A 3 mm steel cover slopes over the front of a trolley's deck, and people will step on it. It needs three supports, one in the middle and one 240 mm to either side.

At the supports the underside of the cover is 66 mm above the deck and falls 12 degrees toward the rear. The deck is 6 mm plate with 6.6 mm holes there. The cover must come off for service, undone from below the deck, with the supports staying on the cover. Reckon with 1 kN on any one of them. Yearly need: 300.

Since it stays on the cover, it's welded there and screwed to the deck from below. That calls for a thread in its foot, so I take solid 20 mm square bar in S235. An M6 thread, 14 mm deep, then has 7 mm of steel round it, and an M6 x 16 screw through the 6 mm deck engages 10 mm.

The top is sawn at 12 degrees to lie flat under the cover, and the length is 66 mm along the middle. Square bar makes it easy to see and hold which way the slope faces while welding.

A 1 kN step on 400 mm2 is 2.5 MPa, so strength has no say in the size.

The model, in CadQuery:

```python
"""Cover post."""

import math
import cadquery as cq

DECK_Z = 130
NOSE_CENTRE = (733, 103)
NOSE_R = 110
NOSE_TO = 78
NOSE_T = 3
NOSE_POST = 20
NOSE_POST_X = 810
PITCH = {3: 0.5, 4: 0.7, 5: 0.8, 6: 1, 8: 1.25, 10: 1.5, 12: 1.75, 16: 2}
CORE = {3: 2.5, 4: 3.3, 5: 4.2, 6: 5, 8: 6.8, 10: 8.5, 12: 10.2, 16: 14}
POINT = 0.3  # height of a 118 degree drill point, in diameters


def sin(angle):
    return math.sin(math.radians(angle))


def cos(angle):
    return math.cos(math.radians(angle))


def tan(angle):
    return math.tan(math.radians(angle))


def polar(radius, angle):
    return radius * cos(angle), radius * sin(angle)


def tap(m, depth, spare=3):
    """Blind threads at their major diameter, drilled so many pitches deeper."""
    core = CORE[m]
    drilled = depth + spare * PITCH[m]
    return (
        cq.Workplane("XZ")
        .polyline([
            (0, 0),
            (m / 2, 0),
            (m / 2, depth),
            (core / 2, depth),
            (core / 2, drilled),
            (0, drilled + POINT * core),
        ])
        .close()
        .revolve(360, (0, 0), (0, 1))
    )


NOSE_FALL = 90 - NOSE_TO
NOSE_KNEE = cq.Vector(*NOSE_CENTRE) + cq.Vector(*polar(NOSE_R - NOSE_T, NOSE_TO))
NOSE_POST_L = NOSE_KNEE.y - (NOSE_POST_X - NOSE_KNEE.x) * tan(NOSE_FALL) - DECK_Z

half = NOSE_POST / 2
rise = half * tan(NOSE_FALL)

result = (
    cq.Workplane("XZ")
    .polyline([
        (-half, 0),
        (half, 0),
        (half, NOSE_POST_L - rise),
        (-half, NOSE_POST_L + rise),
    ])
    .close()
    .extrude(half, both=True)
    .cut(tap(6, 14))
)
```
